Rain gets under the control panel of a robotic mower and runs off over the cover below. A circuit board there must stay dry behind a wall that hangs from the panel.

- The wall is a closed rectangle, 105 x 129.2 mm inside at its foot and 1.6 mm thick there, with inner corners of about 4 mm radius.
- Its foot stops 1.3 mm above the flat cover. That gap is to be sealed.
- Outside one short side, 1.1 mm from the wall's foot, two lugs of the stop key come down to 0.2 mm above the cover when the key is pressed.
- The panel is held by small screws into plastic, so the seal must press only lightly.
- The part has to stay in place on the cover while the panel is lowered onto it, and may be misplaced by 0.5 mm.
- Outdoor temperatures, standing drops, no pressure.
- Needed: 30,000 a year.

The screws allow little force, so a solid rubber ring is out. Closed-cell foam seals at low pressure and takes up no water. A 2 mm sheet is squeezed to 1.3 mm, by about a third, which also evens out small errors in the height of the wall.

The ring measures 109.4 x 133.6 mm outside and 103.6 x 127.8 mm inside, so it is 2.9 mm wide. The wall's 1.6 mm foot lands on it with 0.7 mm to spare inside and 0.6 mm outside, enough for the wall to land wholly on it with a placing error of 0.5 mm. The corners follow the wall's.

The stop key's lugs limit the outside. With 1.1 mm to spare there, the ring would reach right up to them. Misplaced by 0.5 mm toward them, it would lie up to 0.5 mm under them, and they would press on the foam whenever the key is pushed. With 0.6 mm, the lugs just clear the foam even then.

Self-adhesive sheet keeps the ring on the cover during assembly. A flat ring of one thickness needs only a steel-rule die, the cheapest tool for it, and has no joint where water could creep through.

The part in CadQuery (millimetres):

```python
"""Console gasket. It lies on the cover at z = 0; the middle of the wall is at y = -176, and the stop key's lugs are beyond the +y side."""

import cadquery as cq

DRY_ROOM = (104.6, 128.8, 4, 0, -176)
DRY_WALL = 2
GASKET_SHEET = 2


def oblong(grow):
    """A sheet the size of the dry room, grown all round by grow."""
    width, length, radius, x, y = DRY_ROOM
    return (
        cq.Workplane("XY", origin=(x, y, 0))
        .rect(width + 2 * grow, length + 2 * grow)
        .extrude(GASKET_SHEET)
        .edges("|Z")
        .fillet(radius + grow)
    )


def make_console_gasket():
    outside = oblong(DRY_WALL + 0.4)  # the outside ends 0.5 short of the stop key's lugs
    return outside.cut(oblong(-0.5))


result = make_console_gasket()
```
